We need the long member that joins the front and rear of a small propeller car in a school building kit. Measure from the first plug position.

The motor unit plugs in at 0 and 20 mm, and two loose pegs at 60 and 100 mm, all from the same side. All have springy round studs, 7.9 mm across, 8.1 mm over three low ribs and 4.8 mm long. Each should go in and out by hand with about 20 N. Round its middle each peg has a collar, 8.5 mm across, which sinks 0.3 mm into the hole.

Kit members are 10 mm square, with a plug position every 10 mm that works from both sides, since pupils reuse the piece in other models. In the car it sees a bending moment of about 40 N mm, across the line of the studs. Dry classroom, years of plugging. 20,000 a year.

The last peg sits at 100 mm, so eleven positions and a length of 110 mm do the job. I choose ABS, injection moulded: it is stiff, keeps its size and stands repeated plugging.

Each hole has an 8 mm seat in the middle, which leaves the stud's ribs 0.1 mm tight. From each face a mouth tapers at 2° down to that seat, 3.6 mm deep. Only the stud's springy end then grips, and the force stays low. At the face a lead-in, 0.3 mm deep, opens the mouth to 8.6 mm and clears the pegs' collar. The seats must be held to 8 ±0.045 mm, which leaves a stud of nominal size 0.055 to 0.145 mm tight. Ordinary moulding may leave a hole 0.1 mm over size, and that would not grip at all. Both faces are alike, so the beam has no wrong side.

Solid plastic between the holes would sink as it cools. Two three-cornered pockets from each face core every gap and leave a 1.2 mm web in the middle.

The weakest section is beside a hole, with about 1 mm left above and below. Even counting the hole at its widest, 8.6 mm, 40 N mm gives 0.7 MPa, which is negligible for ABS.

The model, in FreeCAD:

```python
"""Beam."""

import math
import FreeCAD as App
import Part
from FreeCAD import Vector

GRID = 10
HALF = GRID / 2
DRAFT = 0.6
BORE = 8
MOUTH_L, MOUTH_DRAFT = 3.6, 2  # a hole narrows to its seat this deep, so that it meets only the springy end of a stud
LEAD_IN = 0.3
ROD_CORNER = 0.5
POCKET_W, POCKET_IN, POCKET_OUT, POCKET_R = 3.3, 1.4, 3.9, 0.35  # coring between a rod's holes
POCKET_WEB = 1.2
BEAM_HOLES = 11


def slope(angle):
    return math.tan(math.radians(angle))


def rounded(centres, radius, z):
    """A convex outline at height z, from the centres (x, y) of its rounded corners, counterclockwise."""
    points = [Vector(x, y, z) for x, y in centres]
    count = len(points)
    normals = []
    for i in range(count):
        along = points[(i + 1) % count] - points[i]
        normals.append(Vector(along.y, -along.x, 0).normalize())
    edges = []
    for i in range(count):
        corner = points[(i + 1) % count]
        n1, n2 = normals[i], normals[(i + 1) % count]
        middle = (n1 + n2).normalize()
        start, end = points[i] + n1 * radius, corner + n1 * radius
        edges.append(Part.LineSegment(start, end).toShape())
        edges.append(Part.Arc(end, corner + middle * radius, corner + n2 * radius).toShape())
    return Part.Wire(edges)


def block(centres, radius, z):
    """A rib or pocket with rounded corners, which narrows by its draft from z[0] to z[1]."""
    end_radius = radius - abs(z[1] - z[0]) * slope(DRAFT)
    return Part.makeLoft([rounded(centres, radius, z[0]), rounded(centres, end_radius, z[1])], True, True)


def kit_hole():
    """The kit's through hole: from each face of a rod a lead-in and a tapered mouth, with the seat between them."""
    r = BORE / 2
    mouth = r + (MOUTH_L - LEAD_IN) * slope(MOUTH_DRAFT)
    upper = [(0, HALF), (r + LEAD_IN, HALF), (mouth, HALF - LEAD_IN), (r, HALF - MOUTH_L)]
    profile = upper + [(x, -z) for x, z in reversed(upper)]
    points = [Vector(x, 0, z) for x, z in profile]
    face = Part.Face(Part.makePolygon(points + points[:1]))
    return face.revolve(Vector(0, 0, 0), Vector(0, 0, 1), 360)


def bar(cells):
    x0, x1 = -HALF + ROD_CORNER, cells * GRID - HALF - ROD_CORNER
    y = HALF - ROD_CORNER
    upper = block([(x0, -y), (x1, -y), (x1, y), (x0, y)], ROD_CORNER, (0, HALF))
    lower = upper.mirror(Vector(0, 0, 0), Vector(0, 0, 1))
    return upper.fuse(lower).removeSplitter()


def rod_pockets():
    """The four three-cornered pockets that core a rod between two holes."""
    half_angle = math.atan(POCKET_W / 2 / (POCKET_OUT - POCKET_IN))
    y_in = POCKET_IN + POCKET_R / math.sin(half_angle)
    y_out = POCKET_OUT - POCKET_R
    x = (y_out - y_in) * math.tan(half_angle)
    pocket = block([(0, y_in), (x, y_out), (-x, y_out)], POCKET_R, (HALF, POCKET_WEB / 2))
    pockets = [pocket, pocket.mirror(Vector(0, 0, 0), Vector(0, 1, 0))]
    return pockets + [p.mirror(Vector(0, 0, 0), Vector(0, 0, 1)) for p in pockets]


cells = BEAM_HOLES

hole, pockets = kit_hole(), rod_pockets()
cutters = [hole.translated(Vector(k * GRID, 0, 0)) for k in range(cells)]
for k in range(cells - 1):
    cutters += [pocket.translated(Vector(k * GRID + HALF, 0, 0)) for pocket in pockets]

result = bar(cells).cut(cutters)
Part.show(result)
```
